A pallet conveyor carries its load on three chains, and under each of them this part bears the plastic strip on which the chain slides. It stands between two upright steel plates 50 mm apart. From the strand's middle and the floor, the strip's underside is at 660 mm, it is 40 mm wide, and M4 screws hold it down every 200 mm from -600 to +600 mm; sprocket teeth come within 655 mm of the middle, and the returning chain's top is at 599 mm. Both plates have threaded holes close by: an M8 at -623 mm, 634 mm up, and M4 at 548 and 572 mm on both sides of the middle, 662 mm up. One line may carry 5 kN, at worst gathered over 300 mm and pressed down in two rows 16.6 mm apart; the yearly number is 360.

Box tube of 50 x 30 x 3 mm in S235 fills the gap between the plates and gives the strip a flat seat. It is welded to both plates, so they carry the load along the conveyor, and the tube has only to bridge the 50 mm between them. It also spaces the plates while they are welded, and its rounded corners leave a groove for the weld. The lower weld starts at -610 mm, and the upper one leaves out 540 to 580 mm on both sides of the middle, so that neither runs into the plates' threads.

At worst, each row presses with 8.3 N/mm, 13.7 mm from the tube's side wall. The 3 mm top then sees 8.3 x 13.7 / 1.5 = 76 MPa.

It is 1,280 mm long and ends 15 mm before the sprocket teeth. Its underside is 31 mm above the returning chain.

Seven M4 threads go through the top wall only, with about four turns each. That is enough for screws that merely hold the strip in place. They are tapped after welding.

The part in FreeCAD (millimetres):

```python
"""Track, about its own middle: z = 0 lies 645 mm above the floor."""

import FreeCAD as App
import Part
from FreeCAD import Vector

STRAND_GAP = 50
TRACK_L, TRACK_H, TRACK_WALL = 1280, 30, 3
STRIP_SCREWS = range(-600, 601, 200)


def both(size):
    return -size / 2, size / 2


def pad(w, h, r, span):
    """Rectangles with round corners."""
    length = span[1] - span[0]
    box = Part.makeBox(length, w, h, Vector(span[0], -w / 2, -h / 2))
    return box.makeFillet(r, [e for e in box.Edges if e.BoundBox.XLength > length / 2])


def box_tube(w, h, wall, r, span):
    return pad(w, h, r, span).cut(pad(w - 2 * wall, h - 2 * wall, r - wall, span))


part = box_tube(STRAND_GAP, TRACK_H, TRACK_WALL, 6, both(TRACK_L))
holes = [Part.makeCylinder(4 / 2, TRACK_H, Vector(x, 0, 0)) for x in STRIP_SCREWS]

result = part.cut(holes)
Part.show(result)
```
